- An ionizing probe hangs from a socket under an overhead air-cleaning unit. This part holds the probe's plug in the socket and is undone by hand, without tools, before a filter change.
- Depths count down from the unit's underside, all on one axis.
- Socket: male thread M16 × 1, ending at 8.5 mm. Its panel nut fills the first 2 mm.
- Plug: a collar of Ø14.6 from 8.5 to 11 mm, to be pulled up against the socket's end. Its neck is cemented inside the tube down to 23.5 mm.
- Probe tube: Ø12, from 11 mm down. The part must turn and slide on it, and goes on before the plug.
- Next obstacle on the tube: 292 mm.
- Load: the light probe's weight, and side knocks at its lower end, about 486 mm down.
- Wiped with diluted isopropanol, in clean air.
- Four per unit, 2400 a year.

The plug has to be pulled against the socket by a part that turns freely round the tube. A turned sleeve does that: every surface is round and on one axis. It is aluminium 6061-T6, anodised for a hard surface that stands handling and wiping.

The sleeve is 28.5 mm long and starts 2.5 mm down, which leaves 0.5 mm below the panel nut. It can therefore tighten on the plug and not on the nut. The M16 × 1 thread is 6.5 mm long, and the socket fills 6 mm of it.

A shoulder 8.5 mm deep catches the plug's collar. The bore below it is 12.3 mm, so it overlaps the 14.6 mm collar by 1.15 mm all round and still slides on the 12 mm tube.

That bore runs on for 20 mm, past the end of the plug's cemented neck. A side knock takes up the 0.15 mm of play and then bears on the sleeve. The outside is 20 mm, which leaves 2 mm of wall round the thread. The lower edge has a 1.5 mm chamfer.

The model, in OpenSCAD:

```openscad
// Coupling sleeve. Screws onto the socket and draws the plug's collar against it.
// z = 0 is the sleeve's top face, 2.5 mm below the unit's underside.

$fn = 96;

THIN = 1;
THICK = 2;
SOCKET_THREAD = 16;
SOCKET_SEAT = THIN + THICK;
PLUG_END = 14 - SOCKET_SEAT;
SLEEVE_D = 20;
SLEEVE_TOP = 2.5;
SLEEVE_END = 31;
SLEEVE_THREAD = 6.5;
TUBE_D = 12;

CHAMFER = 1.5;
LENGTH = SLEEVE_END - SLEEVE_TOP;
eps = 0.01;

// Hole from the top face down to the given depth
module bore(r, depth) {
    translate([0, 0, -depth])
        cylinder(r = r, h = depth + eps);
}

module sleeve() {
    difference() {
        translate([0, 0, -LENGTH])
            rotate_extrude()
                polygon([
                    [0, 0],
                    [SLEEVE_D / 2 - CHAMFER, 0],
                    [SLEEVE_D / 2, CHAMFER],
                    [SLEEVE_D / 2, LENGTH],
                    [0, LENGTH]
                ]);
        bore(TUBE_D / 2 + 0.15, LENGTH + eps);
        bore((SOCKET_THREAD - 1) / 2, PLUG_END - SLEEVE_TOP);
        bore(SOCKET_THREAD / 2, SLEEVE_THREAD);
    }
}

sleeve();
```
